A fitter must see from above which way a closed motor turns. The cooling air swings a small white flap 11° to either side, and this piece holds the flap and shows or hides its flag.

It sits in a channel 11.5 mm wide between two cast aluminium walls. A 3 mm cross hole, 5.5 mm below the top of the lower wall, pierces both walls and is the datum. The fan cover begins 12 mm away on the fan side; on the other side 27 mm are free. The flap turns about an upright 2.4 mm pin, 5 mm from the hole toward the fan, and the pin's snap head needs a wall of no more than 1.5 mm. Its flag is 3.4 mm wide, reaches 14.5 mm from the pin away from the fan, and needs a stop at each end of its swing. When the motor runs backward, the flag swings toward the lower wall and must show; when it runs the right way, the flag must be hidden. The flap's vane, 8 mm deep, reaches 13 mm from the pin toward the fan, out past the end of this piece. 20,000 a year, fitted by hand without tools.

Fitting without tools asks for a snap, so the piece is a clip moulded in PA6, which bends without cracking. Two legs 7 mm deep and 1.3 mm thick go down along the channel walls. They splay by 1°, so they press outward, and a barb on each springs into the cross hole.

The top is 1.3 mm thick, within what the pin's head can span, and has a 2.6 mm hole for it. The clip is 22 mm long, which leaves 1 mm to the fan cover.

The window, 3.2 × 4.4 mm, lies off the middle, toward the lower wall. With the flap thrown that way the white flag fills nearly all of it; thrown the other way, the flag has left it and the window looks dark. The inner faces of the legs are 8.8 mm apart, so the end of the flag meets them at 11° and no separate stops are needed. Two low ribs stand on the top.

The model, in CadQuery:

```python
"""Air indicator. A clip in the cooling air, with +y toward the fan and +x toward the lower wall. Its splayed legs are drawn 0.25 into the two fins, and their barbs snap into a cross hole, whose axis lies 6.5 mm below z = 0, the top of the clip."""

from math import radians, tan
import cadquery as cq

FIN_PITCH = 12.5
FIN_TIP = 1.8
FIN_DRAFT = 1.5
TOP_FINS = (65, 64, 61.5)
SHOULDER_X = 37.5
INDICATOR_LEN = 22
INDICATOR_H = 59
INDICATOR_LEG = 7
INDICATOR_WALL = 1.3
BARB_W = 1.8
BARB_OUT = 0.6
BARB_H = 1.6
FLAP_AT = 5
FLAP_PIN = 2.4
INDICATOR_SIDES = (2 * FIN_PITCH + FIN_TIP / 2 + (TOP_FINS[2] - INDICATOR_H) * tan(radians(FIN_DRAFT)), SHOULDER_X)
INDICATOR_W = INDICATOR_SIDES[1] - INDICATOR_SIDES[0] - 0.1


def drafted_block(width, length, depth, draft):
    """A block below z = 0 with its top size given. A positive draft widens it downward."""
    grow = 2 * depth * tan(radians(draft))
    return (
        cq.Workplane("XY", origin=(0, 0, -depth))
        .rect(width + grow, length + grow)
        .workplane(offset=depth)
        .rect(width, length)
        .loft(ruled=True)
    )


def indicator_room():
    room = drafted_block(INDICATOR_W - 2 * INDICATOR_WALL, INDICATOR_LEN + 2, INDICATOR_LEG, 1.5)
    return room.translate((0, 0, -INDICATOR_WALL))


side, tip, catch = INDICATOR_W / 2, -INDICATOR_LEG, BARB_H - INDICATOR_LEG
clip = drafted_block(INDICATOR_W, INDICATOR_LEN, INDICATOR_LEG, 1).cut(indicator_room())

barb = (
    cq.Workplane("XZ")
    .polyline([(side, tip), (side + 0.1, tip), (side + 0.1 + BARB_OUT, catch - 0.4), (side + 0.1 + BARB_OUT, catch), (side, catch)])
    .close()
    .extrude(BARB_W / 2, both=True)
)
clip = clip.union(barb).union(barb.mirror("YZ"))

end = 0.5 - INDICATOR_LEN / 2
rib = (
    cq.Workplane("XY")
    .polyline([(-1.3, end), (4.7, end), (4.7, end + 1.4), (0.3, end + 1.4), (0.3, FLAP_AT - 2.5), (-1.3, FLAP_AT - 2.5)])
    .close()
    .extrude(2.5, taper=3)
)
clip = clip.union(rib)

window = drafted_block(3.2, 4.4, 2, -3).translate((2.2, 4.5 - INDICATOR_LEN / 2, 0))
pin_hole = cq.Workplane("XY").center(0, FLAP_AT).circle(FLAP_PIN / 2 + 0.1).extrude(INDICATOR_LEG, both=True)
clip = clip.cut(window).cut(pin_hole)

result = clip
```
